After washing, the robot's picking pins are dried and sterilised at 170 to 200 °C by three 300 W halogen lamps below the deck. We need the pane that lets the heat up and keeps drips off the lamps.

Measure from the centre of the deck's opening, which is 116 x 80 mm. The deck is 10 mm aluminium and will be recessed around the opening to suit your pane; the router leaves 6 mm corner radii. The pane's top must be flush with the deck, because a flat 1 mm gasket with the same opening lies over the joint and is clamped down by a frame. Clamping screws stand 72 mm to the left and right, and an air slot begins 54 mm in front. The lamps' tubes end 24 mm below the deck's top.

Cold water, ethanol or bleach may drip on the hot pane: reckon with a 200 K difference. A guard keeps fingers off. Sixty a year.

Cold drips on hot glass decide the material. Held at its surface in both directions, quartz sees about 72,000 x 0.55e-6 x 200 / (1 - 0.17) = 9.5 MPa. Common window glass expands some 16 times as much and would reach 70,000 x 9e-6 x 200 / (1 - 0.22) = 162 MPa, enough to crack it. Quartz also passes the lamps' near infrared and resists the wash liquids.

The pane is cut from 3 mm quartz sheet, 128 x 92 mm. It overlaps the opening by 6 mm on every side, which gives it a ledge to lie on and the gasket a strip to press on. At 3 mm it leaves 7 mm of deck under the ledge, and its underside stays 21 mm above the lamps.

The corners are rounded to 6 mm, like those of the routed recess; square ones would foul it and chip. The recess is cut 0.5 mm larger all round, so the aluminium doesn't pinch the glass. The pane has no holes, since the frame clamps it through the gasket.

The model, in FreeCAD:

```python
"""Dryer window. Its origin is the middle of its underside, 3 mm below the deck's top."""

import FreeCAD as App
import Part
from FreeCAD import Vector

QUARTZ = (128, 92)
QUARTZ_T = 3


def block(xs, ys, zs, r):
    """Extrudes a rectangle, its corners rounded by r, between the given limits."""
    box = Part.makeBox(xs[1] - xs[0], ys[1] - ys[0], zs[1] - zs[0],
                       Vector(xs[0], ys[0], zs[0]))
    corners = [e for e in box.Edges
               if e.BoundBox.XLength < 1e-3 and e.BoundBox.YLength < 1e-3]
    return box.makeFillet(r, corners)


def pm(size, middle=0):
    return middle - size, middle + size


window = block(pm(QUARTZ[0] / 2), pm(QUARTZ[1] / 2), (0, QUARTZ_T), 6)

result = window
Part.show(result)
```
